Long rails tie the frames of a kit greenhouse together under each fold of the roof: two eaves, two knees and the ridge. The surface turns by 36° at all five, and one part should fit them all.

Datum: the fold line, where the bars' inner planes meet.
- Seven frames stand 595 mm apart. Each has one bar on either side of the fold, starting 18 mm from it.
- An M6 bolt joins each bar 30 mm from the fold; the rail lies on the bars' inner faces.
- A flashing is slid in lengthwise after the bars are up. Its foot is 9 mm wide and 2 mm thick, on a stem of 2.6 mm, with its underside 6.8 mm inside the fold. It must be held without screws.
- Under snow each upper bar presses on the rail with about 0.27 kN.
- Outdoors; 15,000 a year.

With the same 36° at every fold, a symmetrical extrusion can serve all five. Two flanges, each tilted 18°, lie flat on the bars, and a small channel between them holds the flashing's foot.

The foot has to slide 3.6 m through a painted groove, so I leave 0.4 mm all round: the groove is 9.8 x 2.8 mm and its mouth 3.4 mm. The walls around it are 2 mm.

Each flange is 2 mm thick and drilled 6.6 mm at 30 mm from the fold, seven times at 595 mm, with 9.5 mm from the holes' centres to the edge. The bar's end presses about 11 mm from the flange's root. Spread over some 60 mm of length, 270 N x 11 / 40 mm³ gives about 75 MPa, which 6063-T6 with a yield of 170 carries.

The rail is sawn at 3590 mm, 10 mm past the outermost holes' centres.

CAD program (CadQuery, mm):

```python
"""Rail."""

from math import cos, radians, sin
import cadquery as cq

STEEP, SHALLOW = 54, 18  # pitches of the two roof slopes, which are equally long
FOLD = STEEP - SHALLOW  # eave, knee and ridge all turn by this angle
BAYS, BAY = 6, 595  # a side has six bays, a gable four
WALL = 1.3
LIP = 2
HOLE = 6.6
RAIL_BOLT = 30
TAIL = 9.5
FOOT_W, FOOT_Y, FOOT_PLAY = 9, -6.8, 0.4  # a capping's foot, and its room a side in the rail


def slope(s, v=0):
    """The point s down a slope from a fold and v outward of it; the fold's bisector is the y axis."""
    a = radians(FOLD / 2)
    return s * cos(a) + v * sin(a), v * cos(a) - s * sin(a), 0


FRAMES = [(i - BAYS / 2) * BAY for i in range(BAYS + 1)]
LENGTH = BAYS * BAY + 20


def bar(x, y0, y1):
    """A full-length bar, x to either side of the middle."""
    return (
        cq.Workplane("XY")
        .moveTo(0, (y0 + y1) / 2)
        .rect(2 * x, y1 - y0)
        .extrude(LENGTH / 2, both=True)
    )


# Eave, knee and ridge rail: two bolting flanges and a groove for a capping's foot
half, low, high = FOOT_W / 2 + FOOT_PLAY, FOOT_Y - FOOT_PLAY, FOOT_Y + LIP + FOOT_PLAY

groove = (
    bar(half + LIP, low - LIP, high + LIP)
    .cut(bar(half, low, high))
    .cut(bar(WALL + FOOT_PLAY, low, 0))
)

inner, outer = 6.5, RAIL_BOLT + TAIL
flange = (
    cq.Workplane(cq.Plane(origin=(0, 0, 0), xDir=slope(1), normal=slope(0, 1)))
    .moveTo((inner + outer) / 2, 0)
    .rect(outer - inner, LENGTH)
    .extrude(-LIP)
    .pushPoints([(RAIL_BOLT, z) for z in FRAMES])
    .hole(HOLE)
)

result = groove.union(flange).union(flange.mirror("YZ"))
```
